- Fills the middle of a bench's front board, between two aluminium rails, flush with their tops. The user also reads lengths up to 500 mm and angles from it.
- Datum: the board's centre, at the rails' undersides. The rails are 22 mm high and 594 mm long, with inner faces 72 mm apart.
- Each rail has a groove in its inner face, 5 mm deep, from 2.5 to 4.3 mm up. Its upper edge is rounded to 0.8 mm, which clears the deck's bend.
- A pivot stud's 9.5 mm spigot comes up 224.1 mm from the centre, at one end only. Its screw head is 13.6 mm wide, with its underside 18.6 mm and its top 21.9 mm up; it must stay below the surface.
- At each end a shoe under the board reaches up between the rails. Its four cross ribs, 68.6 mm wide and 17.2 mm high, push across the board with up to 1000 N in clamping. The boss round the pivot stud is also 17.2 mm high and carries the deck there.
- Load: up to 785 N on the middle, shared with the rails. The board rests on beams 448 mm apart.
- Damp garage, sawdust; 30,000 a year.

A flat strip would sag, so the deck is a hat section: a 71.4 mm top, two walls and 5 mm lips that slide into the rails' grooves. At 19.2 mm deep it has over twenty times the bending strength of a flat strip of the same width.

It is 1.2 mm DC01, stamped, bent and painted. The lips have 0.3 mm above and below them in the 1.8 mm grooves, and the deck is 0.4 mm shorter than the rails, so it slides in without force. The walls are 69 mm apart inside, so the shoes' ribs enter with 0.4 mm of play and press them against the rails.

At the pivot end the sheet is pressed down into a cone with an 18 mm floor, 3.6 mm below the surface. The screw head lies in it, 0.1 mm below the top. The 9.8 mm hole lets the spigot through with 0.3 mm of play.

The marks are coined 0.2 mm deep: a 560 mm rule in 5 mm steps and a half-circle protractor in 10° steps. They need no printing that sawdust could rub off. With bare marks alone, 500 mm would have to be counted out in ten steps from one long mark to the next and an angle would have no point to start from. So 3 mm figures stand at the rule's 50 mm marks, from 0 to 500, and at the protractor's 30° marks, from 0 to 180, and a 6 mm cross marks the protractor's centre. All are coined to the same depth, the figures in 0.4 mm strokes that keep their loops open. They are upright for the user, who stands on the +y side, and both scales start at the user's left.

The model, in FreeCAD:

```python
"""Front deck. x = y = 0 is the board's centre; z = 0 is the deck's top, 22 mm above the rails' undersides."""

import FreeCAD as App
import Part
from FreeCAD import Vector
from math import cos, radians, sin

FRAME_X = 234
POST = 22.2
PLATE_T, PLATE_X = 2.5, FRAME_X + POST / 2
BEAM_T = 1.5
BEAM_W = 50
BEAM_X = PLATE_X + PLATE_T + BEAM_T - BEAM_W / 2
SPIGOT_D = 9.5
BOARD_L = 600
BOARD_W = 140
CAP_T = 3
PROFILE_L = BOARD_L - 2 * CAP_T
PROFILE_W = 34
DECK_T, DECK_W, DECK_H, DECK_LIP = 1.2, BOARD_W - 2 * PROFILE_W - 0.6, 19.2, 5
RECESS_D, RECESS_H = 18, 3.6
TICK_W, TICK_DEPTH, RULE_L, RULE_STEP, RULE_Y, DIAL_Y, DIAL_R, DIAL_STEP = 0.6, 0.2, 560, 5, 30, 12, 40, 10  # rule and protractor are coined into the front deck

# Half of the hat section: y, z and bend radius of each corner
DECK_HALF = [
    (DECK_W / 2, 0, 2 * DECK_T),
    (DECK_W / 2, DECK_T - DECK_H, DECK_T),
    (DECK_W / 2 + DECK_LIP, DECK_T - DECK_H, 0),
    (DECK_W / 2 + DECK_LIP, -DECK_H, 0),
    (DECK_W / 2 - DECK_T, -DECK_H, 2 * DECK_T),
    (DECK_W / 2 - DECK_T, -DECK_T, DECK_T),
]
DECK_CORNERS = DECK_HALF + [(-y, z, r) for y, z, r in reversed(DECK_HALF)]
DECK_L = PROFILE_L - 0.4
TICKS = [(x, RULE_Y - n / 2, n, 90) for x in range(-RULE_L // 2, RULE_L // 2 + 1, RULE_STEP) for n in [9 if x % 50 == 0 else 6 if x % 10 == 0 else 3.5]]
TICKS += [((DIAL_R - n / 2) * cos(radians(a)), DIAL_Y - (DIAL_R - n / 2) * sin(radians(a)), n, -a) for a in range(0, 181, DIAL_STEP) for n in [14 if a % 30 == 0 else 7]]
CROSS = 6  # marks the protractor's centre
TICKS += [(0, DIAL_Y, CROSS, a) for a in (0, 90)]
FIGURE_H, FIGURE_W, FIGURE_PITCH = 3, 0.4, 2.5
# A figure's seven strokes: middle, in half strokes to the right and up, and angle; then the strokes of each digit
STROKE = (FIGURE_H - FIGURE_W) / 2
STROKES = {"a": (0, 2, 0), "b": (1, 1, 90), "c": (1, -1, 90), "d": (0, -2, 0), "e": (-1, -1, 90), "f": (-1, 1, 90), "g": (0, 0, 0)}
DIGITS = ["abcdef", "bc", "abdeg", "abcdg", "bcfg", "acdfg", "acdefg", "abc", "abcdefg", "abcdfg"]
FRONT_RECESSES = [(BEAM_X, SPIGOT_D + 0.3)]


def deck(recesses):
    """A hat section whose lips lie in the rails' grooves."""
    points = [Vector(-DECK_L / 2, y, z) for y, z, r in DECK_CORNERS]
    p = Part.Face(Part.makePolygon(points + points[:1])).extrude(Vector(DECK_L, 0, 0))
    for y, z, r in DECK_CORNERS:
        if r:
            corner = Vector(0, y, z)
            edge = min(p.Edges, key=lambda e: e.CenterOfMass.distanceToPoint(corner))
            p = p.makeFillet(r, [edge])

    for x, hole in recesses:
        cone = Part.makeCone(RECESS_D / 2, RECESS_D / 2 + RECESS_H, RECESS_H, Vector(x, 0, -RECESS_H))
        p = p.fuse(cone.translated(Vector(0, 0, -DECK_T))).cut(cone)
        p = p.cut(Part.makeCylinder(hole / 2, DECK_H, Vector(x, 0, -DECK_H)))
    return p


def figure(number, x, y):
    """A number's strokes round x, y, upright for the user, who stands on the +y side."""
    text = str(number)
    return [
        (x - (i - (len(text) - 1) / 2) * FIGURE_PITCH - u * STROKE / 2, y - v * STROKE / 2, STROKE + FIGURE_W, a)
        for i, digit in enumerate(text)
        for u, v, a in [STROKES[s] for s in DIGITS[int(digit)]]
    ]


FIGURES = [stroke for x in range(-250, 251, 50) for stroke in figure(250 - x, x, RULE_Y - 12)]
FIGURES += [stroke for a in range(0, 181, 30) for stroke in figure(a, DIAL_R / 2 * cos(radians(a)), DIAL_Y - DIAL_R / 2 * sin(radians(a)))]

ticks = [
    Part.makeBox(n, w, TICK_DEPTH, Vector(-n / 2, -w / 2, 0))
    .rotated(Vector(0, 0, 0), Vector(0, 0, 1), a)
    .translated(Vector(x, y, -TICK_DEPTH))
    for marks, w in ((TICKS, TICK_W), (FIGURES, FIGURE_W))
    for x, y, n, a in marks
]

# The strokes of a figure overlap, so each is a cutter of its own
result = deck(FRONT_RECESSES).cut(ticks).removeSplitter()
Part.show(result)
```
